A removable spray unit stands on a vehicle's deck. On each side, two posts need a common foot that bolts down; design that foot.

From the foot's middle, along its length:
- Posts: 40 mm square stainless tube, 2 mm wall, centred at 200 mm either way. A bar of 30 mm square tube, 1.5 mm wall, is welded between them with its middle 388 mm above the foot's underside, so that they take a push together.
- Deck bolts: M8, at 130 mm either way, put in from above. A deck tube runs under the whole foot.

The unit weighs about 125 kg with a full tank, shared by two feet. When it is empty, someone may push near a post's top, 410 mm up, with 200 N along the foot. Pesticide and water lie on the deck around it. The unit comes off every season, so the foot must stand flat and survive handling without paint that chips.

Annual need: 120.

The full unit's weight goes straight down through the posts into the deck tube, so the push decides. 200 N at 410 mm lifts one post with about 205 N over the 400 mm between posts. The nearest bolt is 70 mm away, which makes 14 N m. Across the bolt's 9 mm hole, a strip of 50 x 5 mm has a modulus of 171 mm³ and sees about 84 MPa.

It is stainless 304, like the posts: it welds to them directly and needs only passivating, so no coating can chip in the wet.

The strip is 444 mm long, ending 2 mm beyond each post, and 50 mm wide, which leaves 5 mm beside the posts for weld. Two 9 mm holes take the bolts, and the corners are rounded to 4 mm for the hands that lift it. It is a single laser-cut flat.

The model, in CadQuery:

```python
"""Foot strip."""

import cadquery as cq

SIDES = (-1, 1)                                     # either way from the foot's middle
POST_TUBE = (40, 40, 2, 3)
POST = POST_TUBE[0]
POST_Y = 200
STRIP_W, STRIP_T, KIT_BOLT_Y = 50, 5, 130
CLEAR = {3: 3.4, 4: 4.5, 5: 5.5, 6: 6.6, 8: 9, 10: 11, 12: 13}

half = POST_Y + POST / 2 + 2
strip = (
    cq.Workplane("XY")
    .box(STRIP_W, 2 * half, STRIP_T, centered=(True, True, False))
    .edges("|Z")
    .fillet(4)
    .faces(">Z")
    .workplane(origin=(0, 0, STRIP_T))
    .pushPoints([(0, s * KIT_BOLT_Y) for s in SIDES])
    .hole(CLEAR[8])
)

result = strip
```
